The vertical ball screw of a robot's lift hangs from a flanged ball bearing, and this part carries it there. The screw's 8 mm end comes up through the bearing and has a flat 3.5 mm from its axis. The bearing's inner ring is 10.6 mm across and level with the fixed flange round it, which is 18 mm wide. A shaft coupling begins 7.9 mm above that level. The screw turns at 480 rpm and pulls down with 8 N, or 55 N when the lift jams; as the lift closes on an obstacle near its top, the motor's rotor runs on and makes that about 100 N for a moment. There it creeps; at full speed the rotor holds 0.13 J, and a jam pulls harder still. Axial play is set at assembly, so the position on the shaft must be adjustable. One per robot, 100 a year.

A ring with a set screw can be fixed at any height, which lets the fitter set the play. It is turned from 11SMnPb30 steel, cross-tapped and blackened.

It must touch only the ring that turns. A nose of 10.4 mm, 0.6 mm high, bears on the 10.6 mm inner ring and lifts the 16 mm body clear of the fixed flange. Nose and bore are turned in one chucking, so the face runs square to the shaft.

The length is 7.5 mm, which leaves 0.4 mm under the coupling. An M4 set screw fits in that height, and the 4 mm wall gives it almost six turns. It presses on the flat, so a burr there can't stop the collar from coming off.

Friction carries the load on both sides of the shaft. A jam at full speed loads it most: against a hand that gives 1 mm for each 75 N, the rotor's 0.13 J and the push of 55 N are spent after 2.7 mm, at 205 N. With a coefficient of 0.15, that needs a screw force of 205/(2 x 0.15) = 683 N. An M4 tightened by hand to 1.5 N m presses with about 1.5/(0.2 x 0.004) = 1900 N and holds 1900 x 2 x 0.15 = 570 N, which leaves room for a harder obstacle.

The model, in CadQuery:

```python
"""Screw collar."""

import cadquery as cq

M4 = 4
JOURNAL_D = 8
COLLAR_D = 16
COLLAR_L = 7.5
COLLAR_NOSE = (10.4, 0.6)  # bears on the inner ring only

COLLAR_SET = (COLLAR_L + COLLAR_NOSE[1]) / 2

bore, nose, r = JOURNAL_D / 2, COLLAR_NOSE[0] / 2, COLLAR_D / 2
collar = (
    cq.Workplane("XZ")
    .polyline([
        (bore + 0.3, 0),
        (nose, 0),
        (nose + COLLAR_NOSE[1], COLLAR_NOSE[1]),
        (r - 0.3, COLLAR_NOSE[1]),
        (r, COLLAR_NOSE[1] + 0.3),
        (r, COLLAR_L),
        (bore, COLLAR_L),
        (bore, 0.3),
    ])
    .close()
    .revolve(360, (0, 0), (0, 1))
    .cut(cq.Workplane("YZ").center(0, COLLAR_SET).circle(M4 / 2).extrude(-COLLAR_D))
)

result = collar
```
